We need the body of the vacuum chamber in a benchtop cryogenic probe station. Datum: centre of its underside; angles from one needle arm.

- Lid at height 52: O-ring 120.32 × 2.62, 3 mm dowels at radius 70.5, 0° and 180°; 1.25 kN under vacuum.
- Bellows flanges, 37 mm square, at 0°, 90°, 180°, 270°: radius 76.5, height 33.5, bore 20, M2.5 at ±16.
- KF16 stubs, 20 mm tube, bore 16, at 45°, 135°, 315°, height 33.5, inner ends at radius 61.
- Receptacle at 225°, radius 69, height 29: barrel 9.8, O-ring 12 × 1.5, four M2 on radius 10.5.
- Below, in line with the arms: deck, M6 at radius 66; cold head, spigot 71.9, M4 at radius 46.
- Lead anchor: M2.5 at radius 42.5, 200° and 250°, height 10.

Needle holders, 9.5 thick, draw back to radius 56 and move 5 sideways. Pressure 1e-4 mbar; 60 a year.

Eight fittings need flat faces round one cavity, so the body is an octagon. I mill it from solid 304 and turn the cavity and the seal faces for lid and cold head. A casting would need a pattern and still the same cuts on every seal face, which does not pay at 60 a year.

The cavity is 116 mm across. The corner of a drawn-back holder reaches √(56² + 9.75²) = 56.8 mm, so 1.2 mm stays free.

Across the arm faces the body measures 153 mm, which leaves room for the lid's dowels outside the seal. Each arm flat is 42 mm wide for its 37 mm flange. Across the other faces it is 138 mm, with 11 mm of wall: a stub's seat goes 8 mm in and leaves a 3 mm shoulder, where it is welded from the vacuum side.

The floor is 10 mm thick. The cold head's M4 holes end 2.2 mm below the vacuum. The lid's groove is 2.05 mm deep and squeezes the cord by 22%.

The model, in CadQuery:

```python
"""Chamber."""

import math

import cadquery as cq

PITCH = {2: 0.4, 2.5: 0.45, 3: 0.5, 4: 0.7, 5: 0.8, 6: 1, 8: 1.25}
DOWEL_TIGHT = 2.98
THIN_CORD, THICK_CORD = 1.5, 2.62
GLAND = {THIN_CORD: (2.1, 1.15), THICK_CORD: (3.6, 2.05)}  # width and depth of a face seal's groove
ARM_FACE = 76.5
SERVICE_FACE = 69
CHAMBER_H = 52
PORT_Z = 33.5
CAVITY_D, CHAMBER_FLOOR, WELL_D = 116, 10, 72
CHAMBER_BOLT_R = 66
LID_DOWEL_R = 70.5
LID_DOWEL_IN = 6
LID_SEAL = 120.32
SOCKET_SEAL = 12
KF_TUBE = 20
KF_BORE = 16
STUB_SEAT = 61
RECEPTACLE_BORE = 10
PUMP_ANGLE, GAUGE_ANGLE, RECEPTACLE_ANGLE, VENT_ANGLE = 45, 135, 225, 315
KF_ANGLES = (PUMP_ANGLE, GAUGE_ANGLE, VENT_ANGLE)
RECEPTACLE_Z = 29
RECEPTACLE_SCREW_R = 10.5
HEAD_BOLT_R = 46
ANCHOR_SCREW_AT = (-38.5, 18)
PORT_SCREW = 16
BELLOWS_BORE = 20


def port(angle, radius, height=PORT_Z):
    """A workplane on a port's axis: z points outward, y up."""
    c, s = math.cos(math.radians(angle)), math.sin(math.radians(angle))
    return cq.Workplane(cq.Plane(origin=(radius * c, radius * s, height), xDir=(-s, c, 0), normal=(c, s, 0)))


def drill(body, places, d, depth):
    """Holes that run from each place against its z."""
    return body.cut(places.circle(d / 2).extrude(-depth))


def tap(body, places, d, depth):
    """Blind threads, drilled three pitches deeper."""
    pitch = PITCH[d]
    body = drill(body, places, d, depth)
    return drill(body, places, d - pitch, depth + 3 * pitch)


def seal_groove(body, place, inside, cord):
    width, depth = GLAND[cord]
    return body.cut(place.circle(inside / 2 + width).circle(inside / 2).extrude(-depth))


CAVITY = [(WELL_D / 2, 0), (WELL_D / 2, CHAMBER_FLOOR - 4), (WELL_D / 2 + 4, CHAMBER_FLOOR), (CAVITY_D / 2, CHAMBER_FLOOR), (CAVITY_D / 2, CHAMBER_H - 0.5),
          (CAVITY_D / 2 + 0.5, CHAMBER_H)]

top = cq.Workplane("XY", origin=(0, 0, CHAMBER_H))
underside = cq.Workplane(cq.Plane(origin=(0, 0, 0), xDir=(1, 0, 0), normal=(0, 0, -1)))

# an octagon, from two squares
chamber = cq.Workplane("XY").rect(2 * ARM_FACE, 2 * ARM_FACE).extrude(CHAMBER_H)
chamber = chamber.intersect(
    cq.Workplane("XY").transformed(rotate=(0, 0, 45)).rect(2 * SERVICE_FACE, 2 * SERVICE_FACE).extrude(CHAMBER_H)
)
chamber = chamber.cut(
    cq.Workplane("XZ").polyline([(0, 0), *CAVITY, (0, CHAMBER_H)]).close().revolve(360, (0, 0, 0), (0, 1, 0))
)
chamber = seal_groove(chamber, top, LID_SEAL, THICK_CORD)
chamber = drill(chamber, top.pushPoints([(LID_DOWEL_R, 0), (-LID_DOWEL_R, 0)]), DOWEL_TIGHT, LID_DOWEL_IN)

for k in range(4):
    arm_port = port(90 * k, ARM_FACE)
    chamber = drill(chamber, arm_port, BELLOWS_BORE, ARM_FACE - WELL_D / 2)
    chamber = tap(chamber, arm_port.rarray(2 * PORT_SCREW, 2 * PORT_SCREW, 2, 2), 2.5, 5)

for angle in KF_ANGLES:
    kf_port = port(angle, SERVICE_FACE)
    chamber = drill(chamber, kf_port, KF_TUBE, SERVICE_FACE - STUB_SEAT)
    chamber = drill(chamber, kf_port, KF_BORE, SERVICE_FACE - WELL_D / 2)

receptacle = port(RECEPTACLE_ANGLE, SERVICE_FACE, RECEPTACLE_Z)
chamber = drill(chamber, receptacle, RECEPTACLE_BORE, SERVICE_FACE - WELL_D / 2)
chamber = seal_groove(chamber, receptacle, SOCKET_SEAL, THIN_CORD)
chamber = tap(chamber, receptacle.polarArray(RECEPTACLE_SCREW_R, 45, 360, 4), 2, 4)

chamber = tap(chamber, underside.polarArray(CHAMBER_BOLT_R, 0, 360, 4), 6, 10)
chamber = tap(chamber, underside.polarArray(HEAD_BOLT_R, 0, 360, 4), 4, 5.7)

anchor_x, anchor_y = ANCHOR_SCREW_AT
anchor_screws = (
    cq.Workplane("XY", origin=(0, 0, CHAMBER_FLOOR))
    .transformed(rotate=(0, 0, 45))
    .pushPoints([(anchor_x, -anchor_y), (anchor_x, anchor_y)])
)
chamber = tap(chamber, anchor_screws, 2.5, 4.7)

result = chamber
```
